In the cable entry of a plug, a turning nut pushes a clamping collet forward with up to 500 N. A soft seal sits between the two, and it must not carry that force. The part wanted here takes the force past the rubber, and the seal is moulded onto it.

Datum: the collet's rear face, distances running back. That face is a ring from 22.6 to 26.8 mm in diameter and does not turn. The nut pushes, turning, with a flat tube end of 16.2 mm bore and 23.6 mm outside, 3.5 mm back. Everything lies in a neck of 27.2 mm bore. The seal has a rim against the neck and a lip on the cable, both in one piece, so its rubber must connect from outside to inside within the first 2 mm. Cable up to 14 mm passes through. Quantity: 300,000 a year.

Two things share the same 2 mm of length: a stiff path for 500 N and a way through for rubber. Eight posts with 2 mm gaps between them give both. Without the gaps the seal's rim and lip would be separate bodies.

The posts stand between radii of 11.1 and 12.7 mm. They meet the collet on about 83 mm², so the pressure is 500 / 83 = 6 MPa. Behind them a flat plate, 1.5 mm thick and 26.8 mm across, takes the nut's turning end on 172 mm², under 3 MPa. The tube's edge and the posts overlap in radius, so the plate hardly bends. Its 17.6 mm hole clears the cable.

PA6 is stiff enough, and TPE grades exist that bond to it in a second shot. The ring is moulded first, parted at the face on which the nut turns.

CAD program (CadQuery, mm):

```python
"""Thrust ring."""

import cadquery as cq

PLAY = 0.2
NECK_BORE_R = 13.6
ENTRY_R = 8.3
RING_R = NECK_BORE_R - PLAY
FINGERS, FINGER_R, FINGER_T = 8, 12.5, 1.4
THRUST_T, POST_L, POST_R, POST_GAP = 1.5, 2, 12.7, 2  # the posts carry the thrust past the rubber


def turned(*corners):
    """The outline (x, radius) revolved about X."""
    return cq.Workplane("XY").polyline(corners).close().revolve(360, (0, 0, 0), (1, 0, 0))


def wedge(x0, w0, x1, w1):
    """A bar that rises from the axis, w0 wide at x0 and w1 wide at x1."""
    corners = [(x0, -w0 / 2), (x1, -w1 / 2), (x1, w1 / 2), (x0, w0 / 2)]
    return cq.Workplane("XY").polyline(corners).close().extrude(RING_R)


back, post_bore = -POST_L - THRUST_T, FINGER_R - FINGER_T
ring = turned((-POST_L, post_bore), (-POST_L, POST_R), (0, POST_R), (0, post_bore))
gap = wedge(-POST_L, POST_GAP, 0, POST_GAP + 0.1)
for i in range(FINGERS):
    ring = ring.cut(gap.rotate((0, 0, 0), (1, 0, 0), (i + 0.5) * 360 / FINGERS))
ring = ring.union(
    turned((back, ENTRY_R + 0.5), (back, RING_R), (-POST_L, RING_R - 0.05), (-POST_L, ENTRY_R + 0.5))
)

result = ring
```
